A patient's hand holds a grip that rolls freely about the forearm. This part carries the grip's pivot from the forearm's rail. Origin: the rail's underside, midway between its slots, at the first screw's place; x toward the hand.

- The rail is 28 mm wide and 10 mm thick. It has two slots for M4, 14 mm apart, from x 0 to 54, and ends at x 61. The part must slide by 34 mm and clamp anywhere.
- Roll axis: along x, 97 mm below the underside.
- The pivot pin runs in two flanged bushes, 12 × 14 × 7 mm with 1 mm flanges, one from each side. The grip's carrier ends at x 157.
- Behind that, the carrier sweeps a 78 mm radius round the roll axis; its outer front corner is rounded by 6.5 mm.
- A 5 mm stop pin sits 13 mm above the axis.
- Load at the grip: 150 N along x, or 80 N in any other direction.
- It is touched daily; 50 a year.

An L in one piece gives the stiffest way round the hand: a plate under the rail and a leg in front of the grip. I mill it from a 6061-T6 block, since a bolted corner would sit where the bending is greatest, and powder coat it for the hand.

- Leg and plate are 12 mm thick. Two bushes with 6 mm in the bore each just fill that. Their length varies by ±0.25 mm, so two long ones would meet before their flanges seat, and the grip could bind. So each bush's inner end is faced to leave 5.5 mm in the bore, and chamfered again; 1 mm stays free between the two. The bore has a 0.5 mm chamfer at both mouths, since a bush is pressed in from each side.
- The plate's underside is 85 mm from the roll axis and clears the carrier's 78 mm sweep.
- 150 N at the roll axis bends the plate with 150 × 91 = 13.7 N m. At the 8 mm wide slot in the plate, 24 × 12 mm is left, which gives about 24 MPa.
- Six countersunk M4 holes, 10 mm apart in two rows, spread the clamping and leave 34 mm of travel in the slots.
- The corner is rounded by 12 mm inside and 10 mm outside, and the leg widens to a 36 mm boss round the bushes.
- The edges along plate, leg and boss are rounded by 1 mm, and the slot's too, since hands touch them daily and a milled edge is sharp. The plate's top stays flat over 30 mm, so the 28 mm rail still bears on its full width.
- The leg's front has no spare fixing holes: nothing is fixed there, and blind holes 3.4 mm wide would give an M3 screw no thread.

The part in OpenSCAD (millimetres):

```openscad
// Grip frame. The brief's origin lies at x 250, z -8 here.

$fn = 96;
eps = 0.01;

CLEAR_M4 = 4.5;  // ISO 273 medium
SINK_M4 = 9.1;  // ISO 10642
DOWEL_PRESS = 0.015;
LEAD_IN = 0.5;

BUSH_LIP = 1;
LEVER_Z = -9;
STOP_D = 5;
ELBOW_Z = 1;
GRIP_SCREWS = [for (x = [250, 260, 270], y = [-7, 7]) [x, y]];
LIMB_Z = -105;
GRIP_T = 12;
GRIP_H = 32;
GRIP_START = 243;
GRIP_END = 420;
GRIP_CORNER = [12, 10];  // inner, outer
GRIP_HEEL = 6;
GRIP_SLOT = [318, 372, 8];
SLOT_CORNER = 3.2;
ROLL_BOSS = 36;
ROLL_PIN = 12;
ROLL_STOP_R = 13;
NECK_R = 8;  // between leg and boss
GRIP_EDGE = 1;  // rounding of all edges that the hand can touch

GRIP_TOP = LEVER_Z + ELBOW_Z;
GRIP_Z = GRIP_TOP - GRIP_T;
ROLL_X = GRIP_END - GRIP_T;
BUSH_D = ROLL_PIN + 2 * BUSH_LIP;


// Inset and height of the rounded edges of a plate, from bottom to top
function rim(h) = concat(
    [for (a = [0:11.25:90]) [GRIP_EDGE * (1 - sin(a)), -h / 2 + GRIP_EDGE * (1 - cos(a))]],
    [for (a = [90:-11.25:0]) [GRIP_EDGE * (1 - sin(a)), h / 2 - GRIP_EDGE * (1 - cos(a))]]
);

// Disc with rounded edges
module disc(r, h) {
    rotate_extrude()
        polygon(concat([[0, -h / 2]], [for (p = rim(h)) [r - p[0], p[1]]], [[0, h / 2]]));
}

// Half section of a cutter that leaves rounded edges
module flare_profile(r, h) {
    polygon(concat(
        [[0, -h / 2 - eps], [r + GRIP_EDGE, -h / 2 - eps]],
        [for (p = rim(h)) [r + p[0], p[1]]],
        [[r + GRIP_EDGE, h / 2 + eps], [0, h / 2 + eps]]
    ));
}

module flare(r, h) {
    rotate_extrude() flare_profile(r, h);
}

module flared_bar(width, length, h) {
    linear_extrude(length, center = true)
        for (m = [0, 1]) mirror([m, 0]) flare_profile(width / 2, h);
}

// Countersink or lead-in at 90 degrees, into +z
module sink(d, sink_d) {
    translate([0, 0, -eps])
        cylinder(h = (sink_d - d) / 2 + eps, r1 = sink_d / 2 + eps, r2 = d / 2);
}

module bore(d, depth, sink_d) {
    translate([0, 0, -eps]) cylinder(h = depth + 2 * eps, d = d);
    sink(d, sink_d);
}

module plate() {
    translate([0, 0, GRIP_Z + GRIP_T / 2])
        hull()
            for (x = [GRIP_START + GRIP_HEEL, GRIP_END - GRIP_CORNER[1] - GRIP_HEEL],
                 y = [-1, 1] * (GRIP_H / 2 - GRIP_HEEL))
                translate([x, y, 0]) disc(GRIP_HEEL, GRIP_T);
}

module bend() {
    inner = [ROLL_X - GRIP_CORNER[0], GRIP_Z - GRIP_CORNER[0]];
    outer = [GRIP_END - GRIP_CORNER[1], GRIP_TOP - GRIP_CORNER[1]];
    size = GRIP_T + GRIP_CORNER[0] + 1;
    rotate([90, 0, 0])
        difference() {
            intersection() {
                hull()
                    for (x = [inner[0], outer[0]], z = [inner[1], outer[1]])
                        translate([x, z, 0]) disc(GRIP_CORNER[1], GRIP_H);
                translate([inner[0], inner[1], -GRIP_H / 2 - 1])
                    cube([size, size, GRIP_H + 2]);
            }
            translate([inner[0], inner[1], 0]) flare(GRIP_CORNER[0], GRIP_H);
        }
}

module leg() {
    end_r = 6;
    neck_y = GRIP_H / 2 + NECK_R;
    neck_z = LIMB_Z + sqrt(pow(ROLL_BOSS / 2 + NECK_R, 2) - pow(neck_y, 2));
    translate([ROLL_X + GRIP_T / 2, 0, 0])
        rotate([90, 0, 90]) {
            hull()
                for (y = [-1, 1] * (GRIP_H / 2 - end_r),
                     z = [LIMB_Z + 4, GRIP_TOP - GRIP_CORNER[1] - end_r])
                    translate([y, z, 0]) disc(end_r, GRIP_T);
            translate([0, LIMB_Z, 0]) disc(ROLL_BOSS / 2, GRIP_T);
            difference() {
                linear_extrude(GRIP_T, center = true)
                    polygon([[0, LIMB_Z], [neck_y, neck_z], [-neck_y, neck_z]]);
                for (y = [-neck_y, neck_y])
                    translate([y, neck_z, 0]) flare(NECK_R, GRIP_T);
            }
        }
}

module grip_slot() {
    length = GRIP_SLOT[1] - GRIP_SLOT[0];
    width = GRIP_SLOT[2];
    translate([(GRIP_SLOT[0] + GRIP_SLOT[1]) / 2, 0, GRIP_Z + GRIP_T / 2]) {
        for (x = [-1, 1] * (length / 2 - SLOT_CORNER), y = [-1, 1] * (width / 2 - SLOT_CORNER))
            translate([x, y, 0]) flare(SLOT_CORNER, GRIP_T);
        rotate([90, 0, 90]) flared_bar(width, length - 2 * SLOT_CORNER, GRIP_T);
        rotate([90, 0, 0]) flared_bar(length, width - 2 * SLOT_CORNER, GRIP_T);
    }
}

module grip_frame_holes() {
    for (at = GRIP_SCREWS)
        translate([at[0], at[1], GRIP_Z]) bore(CLEAR_M4, GRIP_T, SINK_M4);
    // for two bushes, each faced to 5.5 in the bore
    translate([GRIP_END, 0, LIMB_Z])
        rotate([0, -90, 0]) bore(BUSH_D, GRIP_T, BUSH_D + 2 * LEAD_IN);
    // the rear bush's lead-in
    translate([ROLL_X, 0, LIMB_Z])
        rotate([0, 90, 0]) sink(BUSH_D, BUSH_D + 2 * LEAD_IN);
    // for the roll's stop pin
    translate([GRIP_END, 0, LIMB_Z + ROLL_STOP_R])
        rotate([0, -90, 0]) bore(STOP_D - DOWEL_PRESS, GRIP_T, STOP_D + 2 * LEAD_IN);
}

difference() {
    union() {
        plate();
        bend();
        leg();
    }
    grip_slot();
    grip_frame_holes();
}
```
